- Holds one screw of the flat guard over the outer side of a mower's rubber track.
- Datum: the flat outer cheek of the track beam, at the height of the wheel axles. The cheek reaches 34 mm above and 22 mm below that height.
- Guard: its inner face is parallel to the cheek, 41 mm out. Its M6 screw sits 6 mm below axle height and reaches 6.9 mm past that face.
- Moving track: its lower run passes 49 mm below the screw's axis.
- Load, if the mower slides against a post: 1,214 N inward, with 600 N of drag along the guard.
- Wet, with mud and stones.
- Two per mower, 600 a year.

Drag on the guard decides the diameter. At the beam it bends the stud by 600 N × 41 mm = 24.6 N m. A 16 mm round bar sees about 61 MPa from that. A 10 mm bar would see about 250 MPa, above the yield of S235, and would leave only 2 mm of wall round an M6 thread.

So this is a 41 mm length of 16 mm bright S235 bar, sawn square and welded to the beam by its plain end. The inward push adds only a few MPa.

The outer end has a blind M6 thread 12 mm deep, more than the 6.9 mm that the screw uses. The tapped hole stops well short of the weld, so the most stressed section stays solid and mud can't get in from behind.

CAD program (CadQuery, mm):

```python
"""Cover stud. Carries the rear of the track cover; z = 0 lies on the beam's outer cheek and z points outward. The origin is on the stud's axis, 6 mm below axle height."""

from math import radians, tan
import cadquery as cq

PITCH = {3: 0.5, 4: 0.7, 5: 0.8, 6: 1, 8: 1.25, 10: 1.5}  # ISO 261 coarse threads
TRACK_X = 390
TRACK_W = 150
BEAM_W = 78
LUG_TAP = 12
COVER_GAP = 5  # the track floats 1.5 on its wheels
COVER_X = TRACK_X + TRACK_W / 2 + COVER_GAP
COVER_STUD_D = 16

LUG_L = COVER_X - TRACK_X - BEAM_W / 2


def bore(d, depth):
    """A blind tapped hole down from z = 0: the thread, three pitches of tap drill and its point."""
    core, deep = (d - PITCH[d]) / 2, depth + 3 * PITCH[d]
    return (
        cq.Workplane("XZ")
        .polyline([(0, 0), (d / 2, 0), (d / 2, -depth), (core, -depth), (core, -deep), (0, -deep - core * tan(radians(31)))])
        .close()
        .revolve(360, (0, 0, 0), (0, 1, 0))
    )


stud = (
    cq.Workplane("XY")
    .circle(COVER_STUD_D / 2)
    .extrude(LUG_L)
    .cut(bore(6, LUG_TAP).translate((0, 0, LUG_L)))
)

result = stud
```
